- Holds and shelters a distance sensor on the end wall of an outdoor robot. The sensor watches the floor ahead for drops.
- The sensor is 36 × 22 × 13 mm. Its two 12 mm square eyes are 18 mm apart and must look 29° below level.
- Datum: a 10 mm cable hole in the wall, whose grommet has a flange 14 mm across and 2 mm high.
- Two screws come through the wall from inside, 24.5 mm left and right of the datum and 15 mm above it. They reach 13 mm past the outer face.
- The deck's edge is 30 mm above the datum.
- A contact edge below must touch obstacles first, so nothing may stand out more than 38 mm.
- Rain, sun, knocks.
- 480 a year.

The sensor's angle sets the shape. A wedge, 60 mm wide and 54 mm high, has a lower face tilted so that a sensor glued flat behind it looks 29° down. The upper face slopes too and sheds rain. The rounded nose stands out 35 mm, inside the 38 mm allowed.

ASA stands sunlight without paint, and 480 a year justify a small mould. The two eye windows, about 12 × 15 mm as seen from the front, are cut along the draw and not square to the sloping face, so the tool needs no slides. Draft is 1° and the walls are 2.5 mm.

No screw shows outside. Two bosses, 6.6 mm across at the wall, have 2.8 mm cored holes in which the screws form their own threads. The bosses run up into the front wall, so the holes are deeper than the 13 mm of screw. The sensor fits between them with nearly 3 mm to spare on each side.

The part in build123d (millimetres):

```python
"""Wedge hood, drawn lying on its back.

The origin is the middle of the cable hole, on the wall's outer face. x runs across the wall, y up it, and z, here called UP, out from it.
"""

import math
from build123d import *

UP = (0, 0, 1)
AFT = (1, 0, 0)
ON_TOP = (Align.CENTER, Align.CENTER, Align.MIN)
HOME = Location()


def tan(degrees):
    return math.tan(math.radians(degrees))


def at(point, out=UP, along=None):
    """The place at a point whose z runs out and whose x runs along."""
    return Location(Plane(point, x_dir=along, z_dir=out))


def spots(frame, points, z=0):
    return [frame * Pos(x, y, z) for x, y in points]


def within(frames, places):
    return [frame * place for frame in frames for place in places]


def raised(places, z):
    return within(places, [Pos(0, 0, z)])


MOULD_WALL = 2.5
DRAFT = 1
WEDGE_W = 60
WEDGE_HOLES = [(-24.5, 15), (24.5, 15)]
WEDGE_PROFILE = [(0, 27), (8, 27), (36, 5), (18, -27), (0, -27)]  # out from the wall, up
DROP_W = 22
DROP_EYE = 12
DROP_EYES = (-9, 9)
DROP_AT = at((0, -11, 27), (0, -18, 32), AFT) * Pos(0, 0, -MOULD_WALL)  # behind the middle of the wedge's lower slope


def cone(places, low, high, bottom_d, top_d, mode=Mode.ADD):
    with Locations(*raised(places, low)):
        Cone(bottom_d / 2, top_d / 2, high - low, align=ON_TOP, mode=mode)


def shelled(skin, hollow, bosses):
    """A moulding whose bosses are cored up to its wall, for thread-forming screws."""
    places, high = spots(HOME, bosses), skin.bounding_box().max.Z
    with BuildPart() as core:
        add(hollow)
        cone(places, 0, high, 6.6, 6.6 + 2 * high * tan(DRAFT), Mode.SUBTRACT)
    with BuildPart() as pins:
        cone(places, 0, high, 2.8, 2.8 - high * tan(1.2 * DRAFT))
        add(hollow, mode=Mode.INTERSECT)
    with BuildPart() as shell:
        add(skin)
        add([core.part, pins.part], mode=Mode.SUBTRACT)
    return shell.part


def wedge_skin(inset=0):
    with BuildPart() as skin:
        with BuildSketch(Plane.YZ):
            Polygon(*[(up, out or -2 * MOULD_WALL) for out, up in WEDGE_PROFILE], align=None)
            offset(amount=-inset, kind=Kind.INTERSECTION)
        extrude(amount=WEDGE_W, both=True)
        with BuildSketch():
            Rectangle(WEDGE_W - 2 * inset, 2 * (WEDGE_PROFILE[0][1] - inset))
        extrude(amount=40, taper=DRAFT, mode=Mode.INTERSECT)
        fillet([edge for edge in skin.edges() if edge.center().Z > 1], 3.5 - inset)
    return skin.part


with BuildPart() as hood:
    add(shelled(wedge_skin(), wedge_skin(MOULD_WALL), WEDGE_HOLES))
    with BuildSketch():
        with Locations(*[(x, DROP_AT.position.Y) for x in DROP_EYES]):
            RectangleRounded(DROP_EYE + 1, DROP_W - 6, 2)  # the drop sensor's two windows
    extrude(amount=40, taper=DRAFT, mode=Mode.SUBTRACT)

result = hood.part
```
